Output of a model servo: 0.255 N m at stall, 20 N sideways from the horn, 50,000 a year, greased. Heights in mm along its axis, from a datum 3.85 below the ball bearing.

- Bearing: 4 x 7 x 2, inner ring 4.8 across, 3.85 to 5.85. The cover must slide off with it.
- Horn: 25-tooth spline, 3.9 across, exposed from 6.65 to 9.65, M2 screw.
- Driving pinion: module 0.25, 11 teeth, shift +0.4, 5.75 away, teeth from -0.55 to 2.4.
- An idler gear, bore 1.51 with a 0.3 chamfer at its upper mouth, turns freely round this axis from -3.25 to -0.15.
- Bush: bore 1.5, -5.95 to -4.45, up to 27 N.
- Potentiometer: D-shaped bore, 1.46 with its flat 0.435 off centre, -7.65 to -6.25. At mid-travel the flat lies on the side away from the pinion.
- Stops: two blocks in the cover, 3.5 out from the axis, 2.45 to 3.7 high, faces 0.8 past centre towards the pinion. Travel is 90 degrees each way.

Everything here shares one axis and one torque, so I make it one piece: spline, journal, gear, stop lug and spindle. Metal injection moulding forms the teeth and the lug. The shaft is then turned, tapped and case-hardened, and journal and spindle are ground in one holding.

The gear has 35 teeth, since 2 x 5.75 / 0.25 - 11 = 35, and a face of 2.3. It carries 58 N at stall, which calls for a hard surface.

The spindle is 1.49 for the idler and the bush. At its root it bends at 27 N x 5.2 / 0.325 mm³, about 430 MPa, so the corner has a 0.3 radius. The potentiometer's flat starts below the bush, away from that bending.

The journal is 3.99 to slide in the bearing, with a 3.8 neck as grinding run-out. A 4.7 shoulder touches only the inner ring. The lug is 1.6 wide and reaches 4.7, overlapping the blocks by over 1 mm.

CAD program (build123d, mm):

```python
"""Output shaft."""

import math
from build123d import *

HEIGHT = 29.6
LEAD_IN = 0.3
RUN = 0.01
DECK_FLOOR = 15.5
THRUST_H = 0.2
BUSH_BORE = 1.5
BUSH_L = 1.5
POT_Z = DECK_FLOOR - BUSH_L
PRESSURE_ANGLE, TOPPING, ROOT_FILLET, TOOTH_CHAMFER = 20, 0.15, 0.3, 0.15
OUTPUT_GEAR = (0.25, 35, -0.4, 0.01)
FACE_A = 0.6
FACE_B = 0.9
FACE_C = 1.4
FACE_OUTPUT = 2.3
LAYER_GAP, END_PLAY = 0.4, 0.15  # between gears that overlap, and the idler's play along this shaft
A_Z = DECK_FLOOR + THRUST_H
B_Z = A_Z + FACE_A + LAYER_GAP
C_Z = B_Z + FACE_B + LAYER_GAP
OUTPUT_Z = C_Z + FACE_C + LAYER_GAP + END_PLAY
SPLINE_TEETH, SPLINE_D, SPLINE_ROOT, SPLINE_LAND = 25, 3.9, 3.5, 0.08  # 25-tooth micro horn spline
SPLINE_L, SPLINE_CHAMFER = 3.2, 0.25
HORN_THREAD, HORN_PITCH, HORN_SINK = 2, 0.4, 2.2  # M2 horn screw
HORN_DEPTH, HORN_DRILL_DEPTH = 4, 5.2
BEARING_BORE = 4
BEARING_Z = 23.8
HUB_D, SHOULDER_D, SHOULDER_H, NECK_D, NECK_L = 6.4, 4.7, 0.15, 3.8, 0.5  # the neck is a run-out for grinding
JOURNAL_D = BEARING_BORE - RUN  # slides in the bearing, so that the cover lifts off
STOP_W = 1.6
STOP_REACH = 4.7
STOP_TOP = 23.5
SPINDLE_L, SPINDLE_R, FLAT_X = 8, 0.3, -0.45
SPINDLE_D = BUSH_BORE - RUN
OUTPUT_L, SEAT, SPLINE_FOOT = HEIGHT - OUTPUT_Z, BEARING_Z - OUTPUT_Z, HEIGHT - SPLINE_L - OUTPUT_Z
UP = (Align.CENTER, Align.CENTER, Align.MIN)


def level(z):
    return Plane.XY.offset(z)


def edges_at(builder, z):
    return builder.edges().filter_by(lambda edge: all(abs((edge @ t).Z - z) < 1e-3 for t in (0, 1)))


def tip_d(gear):
    module, teeth, shift, _ = gear
    return module * (teeth + 2 + 2 * shift - 2 * TOPPING * (shift > 0))


def root_d(gear):
    module, teeth, shift, _ = gear
    return module * (teeth - 2.5 + 2 * shift + 2 * TOPPING * (shift < 0))


def flank(gear, radius):
    """Half the angle that an involute tooth takes up at a radius."""
    module, teeth, shift, thinning = gear
    alpha = math.radians(PRESSURE_ANGLE)
    base = module * teeth / 2 * math.cos(alpha)
    roll = math.acos(min(base / radius, 1))
    thick = module * (math.pi / 2 + 2 * shift * math.tan(alpha)) - thinning
    return thick / (module * teeth) + math.tan(alpha) - alpha - math.tan(roll) + roll


def polar(radius, angle):
    return radius * math.cos(angle), radius * math.sin(angle)


def tooth_gaps(gear):
    """All the gaps of a gear, with filleted roots and a tooth on +x."""
    module, teeth, *_ = gear
    root, tip, pitch, blend = root_d(gear) / 2, tip_d(gear) / 2 + 0.01, 2 * math.pi / teeth, ROOT_FILLET * module
    start = max(root + blend, module * teeth / 2 * math.cos(math.radians(PRESSURE_ANGLE)))
    radii = [start + (tip - start) * (k / 4) ** 1.5 for k in range(5)]
    side = [(root, flank(gear, start) + blend / root), (root + blend, flank(gear, start)), *((r, flank(gear, r)) for r in radii)]
    near, far = [polar(r, angle) for r, angle in side], [polar(r, pitch - angle) for r, angle in side]
    with BuildSketch(mode=Mode.PRIVATE) as gap:
        with BuildLine():
            ThreePointArc(near[0], polar(root, pitch / 2), far[0])
            for (foot, heel, *involute), sense in ((near, -1), (far, 1)):
                RadiusArc(foot, heel, sense * blend)
                if start > root + blend:
                    Line(heel, involute[0])
                ThreePointArc(*involute[:3])
                ThreePointArc(*involute[2:])
            Polyline(near[-1], polar(tip + module, pitch / 2), far[-1])
        make_face()
    return Sketch([gap.face().rotate(Axis.Z, 360 * k / teeth) for k in range(teeth)])


def serration():
    """The spline's V teeth, each with a narrow land."""
    pitch, land = 2 * math.pi / SPLINE_TEETH, SPLINE_LAND / SPLINE_D
    tooth = [(SPLINE_D / 2, -land), (SPLINE_D / 2, land), (SPLINE_ROOT / 2, pitch / 2)]
    return [polar(radius, k * pitch + angle) for k in range(SPLINE_TEETH) for radius, angle in tooth]


def output_moulding(journal_d=JOURNAL_D, spindle_d=SPINDLE_D):
    """Spindle, gear, hub, stop lug, journal and spline."""
    with BuildPart(mode=Mode.PRIVATE) as spline:
        with BuildSketch(level(SPLINE_FOOT)):
            Polygon(*serration(), align=None)
        extrude(amount=SPLINE_L)
        with Locations(level(SPLINE_FOOT)):
            Cone(SPLINE_D / 2 - SPLINE_CHAMFER + SPLINE_L, SPLINE_D / 2 - SPLINE_CHAMFER, SPLINE_L, align=UP, mode=Mode.INTERSECT)
    with BuildPart(mode=Mode.PRIVATE) as moulding:
        Cylinder(tip_d(OUTPUT_GEAR) / 2, FACE_OUTPUT, align=UP)
        chamfer(edges_at(moulding, 0), TOOTH_CHAMFER)
        with Locations(level(-SPINDLE_L)):
            Cylinder(spindle_d / 2, SPINDLE_L, align=UP)
        fillet(edges_at(moulding, 0).filter_by(GeomType.CIRCLE).sort_by(SortBy.RADIUS)[0], SPINDLE_R)
        chamfer(edges_at(moulding, -SPINDLE_L), LEAD_IN)
        with BuildSketch(Plane.XZ):
            Polygon((-spindle_d, -SPINDLE_L), (FLAT_X + LEAD_IN / 2, -SPINDLE_L), (FLAT_X, LEAD_IN - SPINDLE_L), (FLAT_X, POT_Z - OUTPUT_Z), (-spindle_d, POT_Z - OUTPUT_Z), align=None)
        extrude(amount=spindle_d, both=True, mode=Mode.SUBTRACT)
        extrude(tooth_gaps(OUTPUT_GEAR), amount=FACE_OUTPUT, mode=Mode.SUBTRACT)
        Cylinder(HUB_D / 2, SEAT - SHOULDER_H, align=UP)
        with BuildSketch(level(FACE_OUTPUT)):
            Circle(STOP_REACH)
            Rectangle(2 * STOP_REACH, STOP_W, align=(Align.MAX, Align.CENTER), mode=Mode.INTERSECT)
        extrude(amount=STOP_TOP - OUTPUT_Z - FACE_OUTPUT)
        Cylinder(SHOULDER_D / 2, SEAT, align=UP)
        Cylinder(journal_d / 2, SPLINE_FOOT, align=UP)
        add(spline.part)
    return moulding.part


with BuildPart() as shaft:
    add(output_moulding())
    with BuildSketch(level(SEAT)):
        Circle(SHOULDER_D / 2)
        Circle(NECK_D / 2, mode=Mode.SUBTRACT)
    extrude(amount=NECK_L, mode=Mode.SUBTRACT)
    with Locations((0, 0, OUTPUT_L)):
        CounterSinkHole(HORN_THREAD / 2, HORN_SINK / 2, HORN_DEPTH, 90)
        Hole((HORN_THREAD - HORN_PITCH) / 2, HORN_DRILL_DEPTH)

result = shaft.part
```
